Close the left side of a harvester's grain tank. Grain arrives through this wall from a riser that stands outside.

Datum: inner face of the front wall, and the edge of the sloping floor where it meets this side.
- Front and rear walls: inner faces 1,251 mm apart.
- Roof sheet: underside 1,141 mm above the floor's edge.
- Riser head: a box 190 mm wide and 130 mm high that passes through, its middle 403 mm from the front wall and its underside 933 mm up. It belongs to another assembly and must not touch metal here.
- A rubber frame, reaching 22 mm beyond the head all round, is glued to the outside and closes the gap.
- Grain pressure: about 3 kPa at the foot, nothing at the top.
- Outside, other machinery comes to within 50 mm of the wall, to 22 mm in the lowest 45 mm, and to 13 mm in the first 95 mm from the front wall, up to 220 mm high.
- 100 a year, outdoors.

The neighbours already give straight edges on all four sides, so this is a flat sheet: 2 mm S235, laser-cut and welded in, without a fold.

It fits between the end walls and under the roof. At the foot it runs 27 mm below the floor's edge, so the floor lands on sheet and not on a corner, and the weld has metal on both sides.

The window is 196 x 136 mm, 3 mm larger than the riser head all round. That takes up the difference between two separately mounted assemblies and leaves 19 mm of flat sheet for gluing the rubber frame. Its corners have a 3 mm radius.

A flat field of this size in 2 mm sheet will bulge under 3 kPa. The tension in the sheet limits it, and there are 50 mm of room outside where it bulges most, so I accept a visible belly. How far it goes with wet grain is to be measured; a welded angle outside would cure it.

The model, in build123d:

```python
"""Tank left side, in the harvester's coordinates: x rearward, y to the right, z up.
The brief's datum, the front wall's inner face and the floor's edge, is at x = 547 and z = 947; the sheet's outer face is at y = 145."""

import math
from functools import cache
from build123d import *

X, Y, Z = Vector(1, 0, 0), Vector(0, 1, 0), Vector(0, 0, 1)
ADD = Mode.ADD
CUT = Mode.SUBTRACT
VIEWS = {"x": Plane.YZ, "y": Plane.XZ, "z": Plane.XY}
WAYS = {"x": X, "y": Y, "z": Z}


def both(v, about=0):
    return (about - v, about + v)


WALL = 2
GRAIN_AUGER = (950, 830)
RISER_TOPS = (1880, 1340)
HEAD_H = 130
HEAD_HALF = 95
TANK_X = (545, 1800)
TANK_Y = (145, 1130)
TANK_TOP = 2090


def outline(points):
    """A face with these corners; a third number rounds the corner."""
    spots, ends = [Vector(p[0], p[1]) for p in points], []
    for k, p in enumerate(points):
        here = spots[k]
        back, on = (spots[k - 1] - here).normalized(), (spots[(k + 1) % len(spots)] - here).normalized()
        if len(p) < 3 or not p[2]:
            ends.append((here,))
            continue
        half = math.radians(back.get_angle(on)) / 2
        crown = here + (back + on).normalized() * (p[2] / math.sin(half) - p[2])
        ends.append((here + back * (p[2] / math.tan(half)), crown, here + on * (p[2] / math.tan(half))))
    edges = []
    for k, end in enumerate(ends):
        if (ends[k - 1][-1] - end[0]).length > 1e-5:
            edges.append(Edge.make_line(ends[k - 1][-1], end[0]))
        if len(end) == 3:
            edges.append(Edge.make_three_point_arc(*end))
    return Face(Wire(edges))


def rect(us, vs, r=0):
    return [(us[0], vs[0], r), (us[1], vs[0], r), (us[1], vs[1], r), (us[0], vs[1], r)]


def prism(axis, span, *shapes, mode=ADD):
    """Sketches extruded over a span of the axis. They are drawn in (y, z) for "x", (x, z) for "y" and (x, y) for "z"."""
    faces = [outline(s) if isinstance(s, list) else Face(s) if isinstance(s, Wire) else s for s in shapes]
    start = Pos(WAYS[axis] * min(span)) * VIEWS[axis].location
    extrude([start * f for f in faces], amount=abs(span[1] - span[0]), dir=WAYS[axis], mode=mode)


def head_window(centre, floor_z):
    """The opening for a riser's head."""
    return rect(both(HEAD_HALF + 3, centre[0]), (floor_z - 3, floor_z + HEAD_H + 3), 3)


@cache
def make_tank_side():
    with BuildPart() as p:
        span = (TANK_Y[0], TANK_Y[0] + WALL)
        prism("y", span, rect((TANK_X[0] + WALL, TANK_X[1] - WALL), (920, TANK_TOP - WALL)))
        prism("y", span, head_window(GRAIN_AUGER, RISER_TOPS[0]), mode=CUT)
    return p.part


result = make_tank_side()
```
